Turned 60° by the thumb, this part locks a pipette's volume dial by keeping two sprung pawls from lifting the 0.3 mm that they need to click. It stands on a flange, the datum for heights, and turns on a 13 mm journal 6.5 mm high; the pawls lie at 0° and 180°, 14.5 to 17.5 mm up, with backs 5.75 mm from the axis at their tips, two sprung nibs at 120° and 300° reach 6.75 mm out at 13.5 to 15.5 mm up, and a slot in the cover, centred on 90° and reaching 12.1 mm from the axis with its roof at 29 mm, lets a 2.4 mm lug swing from 120° to 60°. The dial's 9.3 mm hub turns between the pawls and ends 18.5 mm up. Screw heads on the flange reach in to 8.6 mm from the axis, the cover's bore has a radius of 9.85 mm, and the plunger's 7.6 mm stem comes down to 23 mm; 4,000 a year must bear steam at 121 °C, ethanol wipes and a detent torque of 26 N mm.

The ring has to free the pawls in one position and trap them in the other. Two flats in its bore, 5.9 mm from the axis, turn in behind the pawls and leave them at most 0.15 mm, half of what a click needs. In the open position the round bore leaves over 0.5 mm.

Four grooves about 0.2 mm deep take the two nibs at either end of the swing. They run out at the bottom, so the moulding core draws straight.

A lug about 2.4 mm thick ends the swing in the cover's slot. It stands 0.2 mm under the slot's roof, so it also keeps the ring down on its journal.

The skirt starts at 16.2 mm diameter, 0.5 mm clear of the screw heads. Above it the head widens to 19 mm, hollowed for the plunger's stem. It has grip grooves and a thumb tab 4.5 mm high on one side; at 9.3 mm radius the detent takes 26 / 9.3 = 2.8 N. Injection-moulded PP bears the steam and ethanol at this light load.

The model, in CadQuery:

```python
"""Lock ring.

The model stands on the flange at x = 0, with +X up; angles run from +Y toward +Z.
The constants for places along X count from the ends of the pipette's tip cones, 178.5 mm below the flange.
"""

import cadquery as cq

DRAFT = 0.6
LOCK_ANGLE = 60
FRAME_TOP = 177.3
HUB_TOP = 197
PAWL_X = 193
PRELOAD = 0.1
JOURNAL_R = 6.5
FLAT_R = 5.9
NIB_R = 1.2
NIB_AT = 5.55
DETENT_ANGLE = 120
FLANGE_T = 1.2
RING_X, RING_HEAD, RING_TOP, RING_R, TAB_TOP = FRAME_TOP + FLANGE_T, 201, 210.5, 9.5, 215
RING_LUG_W, RING_LUG_TOP = 2.4, 207.3


def across(x):
    """The plane square to the pipette's axis at x; its own x and y are Y and Z."""
    return cq.Workplane("YZ", origin=(x, 0, 0))


def turned(*outline):
    """Revolves an outline of (x, radius) about the X axis."""
    return cq.Workplane("XY").polyline(outline).close().revolve(360, (0, 0, 0), (1, 0, 0))


pawl, ceiling, head, top = (x - RING_X for x in (PAWL_X, HUB_TOP + 0.5, RING_HEAD, RING_TOP))
ring = turned((0, JOURNAL_R + 0.1), (0, 8.1), (head, 8.35), (head, RING_R), (top - 0.6, RING_R - 0.1), (top, RING_R - 0.6), (top, 7.7), (head + 3.5, 7.6), (head + 1.5, 5.7),
              (head - 2, 5.6), (head - 2, 4.3), (ceiling, 4.3), (ceiling, JOURNAL_R - 0.1))

# the flats that block the pawls
flats = across(pawl).circle(JOURNAL_R + 0.5).extrude(ceiling - pawl)
slot = across(pawl - 1).transformed(rotate=(0, 0, LOCK_ANGLE)).rect(2 * FLAT_R, 20).extrude(ceiling - pawl + 2)
ring = ring.union(flats.cut(slot))

# grooves for the nibs
groove = turned((0, 0), (0, NIB_R + 0.05), (ceiling, NIB_R - PRELOAD - 0.05), (ceiling, 0)).translate((0, NIB_AT, 0))
for angle in (0, LOCK_ANGLE, 180, 180 + LOCK_ANGLE):
    ring = ring.cut(groove.rotate((0, 0, 0), (1, 0, 0), DETENT_ANGLE + angle))

# grip
ring = ring.cut(across(top - 2.5).polarArray(RING_R + 0.2, -120, 240, 17).circle(0.6).extrude(3))

# the thumb tab
tab = turned((top - 1, 7.7), (top - 1, RING_R - 0.15), (TAB_TOP - RING_X, RING_R - 0.2), (TAB_TOP - RING_X, 8))
side = (
    cq.Workplane("XZ")
    .polyline([(top - 1, -4.5), (top + 0.3, -4), (TAB_TOP - RING_X + 0.2, 3), (TAB_TOP - RING_X + 0.2, 4.5), (top - 1, 4.8)])
    .close()
    .extrude(15)
)
ring = ring.union(tab.intersect(side))

# the lug in the cover's notch
lug = (
    across(head)
    .transformed(rotate=(0, 0, 90 + LOCK_ANGLE / 2))
    .center(RING_R + 0.3, 0)
    .rect(3.6, RING_LUG_W + 0.09)
    .extrude(RING_LUG_TOP - RING_HEAD, taper=DRAFT)
)
ring = ring.union(lug)

result = ring
```
